A robot gripper presses a cassette against one jaw that doesn't move. Design that jaw.

1. Datum: the inner face and lower edge of the gripper's end plate, and its middle. Distances are downwards and inwards.
2. The plate has two countersunk M4 holes, 7.5 mm above its edge and 10 mm to each side.
3. A motor hangs from 18.5 mm above the edge upwards. Just below the edge, the jaw passes a slot 44 mm wide.
4. The cassette's side lies 10.9 mm in. A rubber pad, 36 x 44 x 3 mm, lies between, squeezed by 0.1 mm; its middle is 51.5 mm down.
5. Two hooks are fixed to the jaw's edges, 64 mm apart, by M3 screws 56.5 and 68.5 mm down. A guard uses one edge too, at 34.5 and 44.5 mm. All lie 4 mm in.
6. The grip pushes outward with up to 200 N, 64 mm down.
7. Keep it light. 100 a year.

Everything lies in one plane, so the jaw is a flat plate: 8 mm of 6061-T6, cut by laser and drilled in a jig. The thickness fills the space behind the pad and leaves 8 mm edges for the M3 threads.

The top is 40 mm wide to pass the 44 mm slot, and ends 15.5 mm above the plate's edge, 3 mm under the motor. Below the slot the jaw widens to 64 mm, where the hooks and guard need its edges. It ends 74.5 mm down, below the lowest screws.

The grip bends the narrow part: 200 x 64 = 12.8 N m over 427 mm³ is 30 MPa. It also pries the jaw off the plate about the plate's lower edge. Each M4 screw then sees 200 x 64/7.5/2 = 850 N, which a tightened screw holds. Their threads go through the full 8 mm.

The part in CadQuery (millimetres):

```python
"""Fixed jaw. The end plate's inner face lies at x = -62, its lower edge at z = -100.5 and its middle at y = 0; +x is inwards and +z upwards."""

import cadquery as cq

ADAPTER_H = 20
TOOL_X = (-70, 168)
TOOL_PLATE = 6
TOOL_H = 76
END_T = 8
JAW_T = 8
TOOL_TOP = -ADAPTER_H - TOOL_PLATE
TOOL_BOTTOM = TOOL_TOP - TOOL_H
FINGER_TIP = -170
JAW_SCREW = (10, TOOL_BOTTOM + 9)
GUARD_Z = -140
PITCH = {2.5: 0.45, 3: 0.5, 4: 0.7, 5: 0.8, 6: 1, 8: 1.25, 10: 1.5}
CORE = {2.5: 2.05, 3: 2.5, 4: 3.3, 5: 4.2, 6: 5, 8: 6.8, 10: 8.5}
BOTH = (1, -1)


def tapped_blind(mouth, m, thread, way):
    """A blind tapped hole at each point of mouth; threads are plain, at their major diameter."""
    core = mouth.circle(CORE[m] / 2).extrude(way * (thread + 3 * PITCH[m]))
    return core.union(mouth.circle(m / 2).extrude(way * thread))


JAW_X = (TOOL_X[0] + END_T, TOOL_X[0] + END_T + JAW_T)
GUARD_Y, JAW_TIP = 32, FINGER_TIP - 5
HOOK_SCREW_Z = (JAW_TIP + 6, JAW_TIP + 18)
GUARD_SCREW_Z = (GUARD_Z + 5, GUARD_Z - 5)


def make_fixed_jaw():
    half = [(20, JAW_SCREW[1] + 8), (20, TOOL_BOTTOM - 14), (GUARD_Y, TOOL_BOTTOM - 22), (GUARD_Y, JAW_TIP)]
    inner_face = cq.Workplane("YZ", origin=(JAW_X[0], 0, 0))
    jaw = inner_face.polyline(half + [(-y, z) for y, z in reversed(half)]).close().extrude(JAW_T)

    # Shoulders, top corners and tip corners
    jaw = (
        jaw.edges("|X")
        .filter(lambda e: TOOL_BOTTOM - 23 < e.Center().z < TOOL_BOTTOM - 13)
        .fillet(4)
    )
    jaw = jaw.edges("|X and >Z").fillet(2)
    jaw = jaw.edges("|X and <Z").fillet(3)

    # M4 screws to the end plate
    screws = (
        cq.Workplane("YZ", origin=(JAW_X[0], 0, 0))
        .pushPoints([(s * JAW_SCREW[0], JAW_SCREW[1]) for s in BOTH])
        .circle(4 / 2)
        .extrude(JAW_T)
    )
    jaw = jaw.cut(screws)

    # M3 screws in the sides: hooks on both, guard on +y only
    for s in BOTH:
        heights = HOOK_SCREW_Z + (GUARD_SCREW_Z if s > 0 else ())
        mouth = cq.Workplane("XZ", origin=(sum(JAW_X) / 2, s * GUARD_Y, 0)).pushPoints([(0, z) for z in heights])
        jaw = jaw.cut(tapped_blind(mouth, 3, 7, s))
    return jaw


result = make_fixed_jaw()
```
